- Roof of a quadcopter's body, and the deck its battery is strapped to. 2,000 a year.
- Datum: keel line x = 0, aircraft centre y = 0 (nose at -y), plate underside z = 0.
- Rests on eight M3-tapped posts at (±22, -87), (±18, -52), (±19.4, 63) and (±22, 107).
- Six upright tabs, 12 long and 2 thick, rise 1.9 mm above z = 0: at x = ±23, y = -68 and 80, and at x = ±11, y = -72. All must enter together as the plate is lowered by hand.
- A power socket with a 37 x 13 mm flange stands at (0, 96) and must pass through.
- Two 20 mm straps loop underneath at y = -34 and 46, 46 mm apart inside.
- The battery, 44 mm wide, lies from y = -59.5 to 78.5. With a camera on it, it presses down with 59 N at full thrust.
- Upright panels support the plate along x = ±23.
- A flight camera sits under the nose, its tilt axis at y = -72, z = -18. Its 14 mm lens reaches 18 mm ahead of that axis, tilts up to 35 degrees in use and looks out past the plate's front edge.
- Outdoors, dry; weight matters.

The panels carry this plate along both sides, so it only spans 44 mm between them. In 2 mm phenolic laminate, 59 N gives 59 x 44 / 8 = 325 N mm over about 82 mm of solid length, or 6 MPa. Aluminium would double the weight for strength that isn't needed.

It is routed from sheet. The six slots are 13.5 x 2.2 mm for 12 x 2 mm tabs, with a 0.6 mm chamfer on the underside, so the tabs find their way in as the plate comes down. The socket's window is 37.8 x 13.8 mm, 0.4 mm clear all round, and the plate lifts off without touching a wire.

The sides are notched 3 mm deep and 23 mm long at each strap, which brings the edge to x = 23 and keeps the strap from sliding along. Three windows lie on the keel line at y = -8, 20 and 74; the plate stays whole across both strap lines, where the pull is. The outline's corners have 1.1 mm radii, which a 2 mm cutter can follow.

CAD program (build123d, mm):

```python
"""Top plate."""

from build123d import *

SIDES = (1, -1)
THIN_T = 2
STANDOFF_D = 5
M3_HOLE = 3.2
WINDOW_R = 2
SLOT_W = 2.2
SLOT_L = 13.5
RELIEF_D = 2.2
SLOT_LEAD_IN = 0.6  # on the underside, where the tabs enter
WING_SCREW = (18, 52)
HALF_W = 26
POST_X, NOSE_POST_Y, TAIL_POST_Y = 22, -87, 107
BAY_POST_Y, PANEL_PLAY = 63, 0.1  # the side panels stand upright against these standoffs while the roof comes down
TOP_NOSE = [(0, -79), (5.5, -79), (7.5, -87), (14, -89), (14.5, -97), (20.5, -97), (HALF_W, -90)]
TAIL = [(HALF_W, 112), (16, 112), (13, 107), (0, 107)]
TOP_WINDOWS = [(0, -8, 12, 22), (0, 20, 12, 22), (0, 74, 20, 14)]  # the plate stays whole where the straps pull
PANEL_X = 23
PANEL_TABS = (-68, 80)
CAMERA_W = 19
SHIM_T = 0.5
CHEEK_X = CAMERA_W / 2 + SHIM_T + THIN_T / 2
CHEEK_TAB = -72
STRAP_YS = (-34, 46)
STRAP_X = 23
STRAP_NOTCH = 23
XT90_Y = 96
XT90_FLANGE = (37, 13, 3)
XT90_PLAY = 0.4  # round the flange, in the top plate's window


def mirrored(half):
    """A whole outline from its +x half, which starts and ends on the keel line."""
    return half[1:-1] + [(-x, y) for x, y in reversed(half[1:-1])]


def pair(x, y):
    return [(side * x, y) for side in SIDES]


FRONT_WINGS = pair(WING_SCREW[0], -WING_SCREW[1])
END_POSTS = pair(POST_X, NOSE_POST_Y) + pair(POST_X, TAIL_POST_Y)
BAY_POSTS = pair(PANEL_X - THIN_T / 2 - PANEL_PLAY - STANDOFF_D / 2, BAY_POST_Y)
INNER_POSTS = BAY_POSTS + FRONT_WINGS
POSTS = END_POSTS + INNER_POSTS
TAB_SLOTS = [p for y in PANEL_TABS for p in pair(PANEL_X, y)] + pair(CHEEK_X, CHEEK_TAB)


def windows(rows):
    with BuildSketch() as cut:
        for x, y, width, length in rows:
            with Locations(*{(x, y), (-x, y)}):
                RectangleRounded(width, length, WINDOW_R)
    return cut.sketch


def slot_mouths(plate, z):
    """The edges of the tab slots on a plate's face at z."""
    return [edge for edge in plate.edges().filter_by_position(Axis.Z, z - 0.01, z + 0.01)
            if any(abs(edge.center().X - x) < SLOT_W and abs(edge.center().Y - y) <= SLOT_L / 2 + 0.01 for x, y in TAB_SLOTS)]


with BuildPart() as plate:
    with BuildSketch() as outline:
        Polygon(*mirrored(TOP_NOSE + TAIL), align=None)
        with Locations(*[p for y in STRAP_YS for p in pair(HALF_W, y)]):
            Rectangle(2 * (HALF_W - STRAP_X), STRAP_NOTCH, mode=Mode.SUBTRACT)
        fillet(outline.vertices(), RELIEF_D / 2)
    extrude(amount=THIN_T)
    extrude(windows(TOP_WINDOWS), amount=THIN_T, mode=Mode.SUBTRACT)
    with BuildSketch():
        with Locations(*TAB_SLOTS):
            SlotOverall(SLOT_L, SLOT_W, rotation=90)
        with Locations((0, XT90_Y)):  # the plate lifts off over the power socket, and no wire hangs on it
            RectangleRounded(XT90_FLANGE[0] + 2 * XT90_PLAY, XT90_FLANGE[1] + 2 * XT90_PLAY, 2 * WINDOW_R)
    extrude(amount=THIN_T, mode=Mode.SUBTRACT)
    chamfer(slot_mouths(plate, 0), SLOT_LEAD_IN)
    with Locations(*POSTS):
        Hole(M3_HOLE / 2)

result = plate.part
```
